Needed: 300 a year of a light post that holds a drone's satellite antenna and compass above and slightly ahead of its base.

- The base is a vertical socket, 6.1 mm bore and 9 mm deep. Take its bottom as the datum.
- The antenna's holder is a second vertical socket, 6.1 mm bore and 12 mm deep, open downward. Its inner end is 83 mm above the datum and 18 mm ahead of it.
- Both joints are bonded.
- The antenna and its holder weigh about 40 g; a hard landing makes that some 3 N.
- A 3 mm antenna lead with a plug already fitted runs down to the base and must be held along the way.
- The compass must not be disturbed by magnetic material.
- Used outdoors in sun, dew and chemical splash.

Both sockets are upright but offset by 18 mm, so the post needs two equal and opposite bends. A 6 × 1 mm aluminium tube fits the sockets and leaves the compass alone.

I use two 20° bends at 24 mm radius with a 45 mm straight between them. That gives a rise of 82.7 mm and an offset of 18.3. Each end has 12 mm of straight tube, just enough to fill the deeper socket.

At that radius the outer skin stretches by 3 / 24, or 12.5%. That is too near the limit of the fully hardened T6 temper, so I choose T4, which bends cold as bought. The strength it gives up does not matter: 3 N × 18 mm on a section modulus of 17 mm³ is about 3 MPa.

The plug cannot pass the 4 mm bore, so the lead is tied along the leaning straight. The tube is anodised black after bending.

CAD program (FreeCAD, mm):

```python
"""Mast."""

import math

import FreeCAD as App
import Part
from FreeCAD import Vector

MAST_D = 6
MAST_WALL = 1
MAST_LEAN = 20
MAST_BEND = 24
MAST_ENDS = (12, 12)
MAST_RUN = 45


def mast_path(below=0, above=0):
    """The mast's centre line, run on at its ends."""

    def radial(angle):
        a = math.radians(angle)
        return Vector(0, math.cos(a), math.sin(a)) * MAST_BEND

    foot = Vector(0, 0, -below)
    lean_start = Vector(0, 0, MAST_ENDS[0])
    lean_centre = lean_start - radial(0)
    lean_mid = lean_centre + radial(MAST_LEAN / 2)
    lean_end = lean_centre + radial(MAST_LEAN)

    a = math.radians(MAST_LEAN)
    run_end = lean_end + Vector(0, -math.sin(a), math.cos(a)) * MAST_RUN

    back_centre = run_end + radial(MAST_LEAN)
    back_mid = back_centre - radial(MAST_LEAN / 2)
    back_end = back_centre - radial(0)
    top = back_end + Vector(0, 0, MAST_ENDS[1] + above)

    return Part.Wire([
        Part.LineSegment(foot, lean_start).toShape(),
        Part.Arc(lean_start, lean_mid, lean_end).toShape(),
        Part.LineSegment(lean_end, run_end).toShape(),
        Part.Arc(run_end, back_mid, back_end).toShape(),
        Part.LineSegment(back_end, top).toShape(),
    ])


path = mast_path()
outer = path.makePipeShell([Part.Wire(Part.makeCircle(MAST_D / 2))], True, False)
inner = path.makePipeShell([Part.Wire(Part.makeCircle(MAST_D / 2 - MAST_WALL))], True, False)

result = outer.cut(inner)
Part.show(result)
```
